A switchgear cabinet of about 40 kg hangs beside each column of a test stand, on a single square tube. Design the piece that joins the two; each cabinet gets one at the top and one at the bottom, eight a year in all.

Take the cabinet's vertical centre line as datum. Its back is 1.52 mm sheet, 600 mm wide, with holes for M8 screws 220 mm to each side, in rows 277 mm above and below the middle. The screws go in from inside the cabinet and reach 10.5 mm beyond its back. The tube is 101.6 mm wide, with a flat face parallel to the cabinet's back. It leans 4.5 degrees sideways, so its middle is 30 mm off the datum at the upper row and 74 mm at the lower one.

The tube is far narrower than the 440 mm between the screws, so a cross bar has to reach out to both sides. A length of 38.1 x 9.525 mm flat bar, sawn square and welded flat across the tube, does this without bending or milling.

The screws come from inside the cabinet, and a nut behind would have to be held by reaching round its side, so the bar itself is tapped M8, 220 mm each side of its middle. Its thickness gives 9.5 mm of thread, more than the screw's diameter.

The bar is 600 mm long, so it backs the thin sheet over its whole width. Because the holes are set from the bar's own middle, the same piece serves both rows. The welder sets its offset on the leaning tube.

The model, in CadQuery:

```python
"""Cabinet strap."""

import cadquery as cq


def grid(xs, ys):
    return [(x, y) for x in xs for y in ys]


def pair(size):
    return -size, size


STRAP_W, STRAP_T = 38.1, 9.525
CABINET = 600
CABINET_SCREWS = grid(pair(220), pair(277))


def make_cabinet_strap():
    return (
        cq.Workplane("XY")
        .box(CABINET, STRAP_W, STRAP_T, centered=(True, True, False))
        .faces(">Z")
        .workplane(origin=(0, 0, STRAP_T))
        .pushPoints(grid(pair(CABINET_SCREWS[-1][0]), [0]))
        .hole(8)
    )


result = make_cabinet_strap()
```
